Where the rod leaves an air cylinder, one bush guides it and carries its seals. Fitters must be able to take it out from the front, with the covers left clamped.

Heights are from the bush's seat in the front cover:
- Cover: bore 60.33 mm, 17 deep, with a 54 mm opening below the seat
- Plate on the cover: from 17 to 36.05, threaded 2 1/2-16 UN throughout
- Outside the plate: a standard 60.3 mm pilot, 6.35 high; above it there is room to 50
- Rod: 44.45 mm, hard chromed, up to 500 mm/s, with no side load intended
- Rod cup 44.45 x 53.98 x 6.35; wiper 52.4 across its 3 mm foot and 48.8 above; O-ring 56 x 2 in the cover's bore
- Unlubricated air at 17.2 bar; dust outside

We build 300 cylinders a year.

With dry air and a chromed rod, the bush itself has to be the bearing metal, so it is phosphor bronze. The bore is 44.53 mm, which gives 0.08 mm of clearance, and runs 23.5 mm below the rod cup.

Foot and pilot are 60.27 mm across, small enough to pass the plate's thread. The bush's own thread, 15 mm long, lies wholly inside the plate. The foot bottoms in the cover. At 80 N m it seats with about 6.3 kN, against 2.25 kN of air on the ring between rod and bore.

The O-ring groove is near the foot, the cup follows the bearing length, and the wiper sits at the mouth. A crown of 57 mm stands 2.5 mm above the pilot. Its four slots, 6.35 mm wide, take a spanner without marking the pilot.

Foot, thread, bore and grooves are turned in one chucking, so that they share an axis. The slots are milled last.

The part in FreeCAD (millimetres):

```python
"""Gland."""

import FreeCAD as App
import Part
from FreeCAD import Vector

INCH = 25.4
CHAMFER = 0.5
CORD_GAP = 1.6
CORD_ROOM = 2.7
RETAINER_T = 0.75 * INCH
GLAND_SEAT_D, GLAND_SEAT_DEPTH = 2.375 * INCH, 17
GLAND_D, GLAND_BORE = GLAND_SEAT_D - 0.06, 1.753 * INCH
GLAND_THREAD_D = 2.5 * INCH
GLAND_THREAD_AT, GLAND_THREAD_L, GLAND_THREAD_CHAMFER = GLAND_SEAT_DEPTH + 1, 15, 1.2
PILOT_H, CROWN_D, CROWN_H, SPANNER_SLOT_W = 0.25 * INCH, 57, 2.5, 0.25 * INCH
GLAND_L = GLAND_SEAT_DEPTH + RETAINER_T + PILOT_H + CROWN_H
GLAND_GROOVE_D, GLAND_GROOVE_AT = GLAND_SEAT_D - 2 * CORD_GAP, 6
ROD_CUP_D = 2.125 * INCH
ROD_CUP_GROOVE_W = 6.7
ROD_CUP_AT = 24
WIPER_D = 52.4
WIPER_GROOVE_W = 3.2
WIPER_AT = GLAND_L - 7
GLAND_MOUTH_D = 49


def cylinder(d, z, height):
    """A cylinder on the Z axis that rises from z."""
    return Part.makeCylinder(d / 2, height, Vector(0, 0, z))


def rim(shape, d, *heights):
    """The round edges of one diameter at the given heights."""
    rounds = [e for e in shape.Edges if isinstance(e.Curve, Part.Circle)]
    return [e for e in rounds if abs(2 * e.Curve.Radius - d) < 1e-3 and any(abs(e.Curve.Center.z - z) < 1e-3 for z in heights)]


gland = cylinder(GLAND_D, 0, GLAND_L - CROWN_H)
gland = gland.fuse(cylinder(CROWN_D, 0, GLAND_L)).removeSplitter()
gland = gland.fuse(cylinder(GLAND_THREAD_D, GLAND_THREAD_AT, GLAND_THREAD_L)).removeSplitter()
gland = gland.makeChamfer(GLAND_THREAD_CHAMFER, rim(gland, GLAND_THREAD_D, GLAND_THREAD_AT, GLAND_THREAD_AT + GLAND_THREAD_L))
gland = gland.cut(cylinder(GLAND_BORE, -1, GLAND_L + 2))
gland = gland.makeChamfer(CHAMFER, rim(gland, GLAND_D, 0, GLAND_L - CROWN_H) + rim(gland, GLAND_BORE, 0))

# Grooves for O-ring, rod cup and wiper
cord_groove = cylinder(GLAND_D + 2, GLAND_GROOVE_AT, CORD_ROOM).cut(cylinder(GLAND_GROOVE_D, GLAND_GROOVE_AT - 1, CORD_ROOM + 2))
gland = gland.cut(cord_groove)
gland = gland.cut(cylinder(ROD_CUP_D, ROD_CUP_AT, ROD_CUP_GROOVE_W))
gland = gland.cut(cylinder(WIPER_D, WIPER_AT, WIPER_GROOVE_W))
gland = gland.cut(cylinder(GLAND_MOUTH_D, WIPER_AT, GLAND_L - WIPER_AT + 1))

# Spanner slots
for x, y in ((GLAND_THREAD_D, SPANNER_SLOT_W), (SPANNER_SLOT_W, GLAND_THREAD_D)):
    gland = gland.cut(Part.makeBox(x, y, CROWN_H + 1, Vector(-x / 2, -y / 2, GLAND_L - CROWN_H)))

result = gland.removeSplitter()
Part.show(result)
```
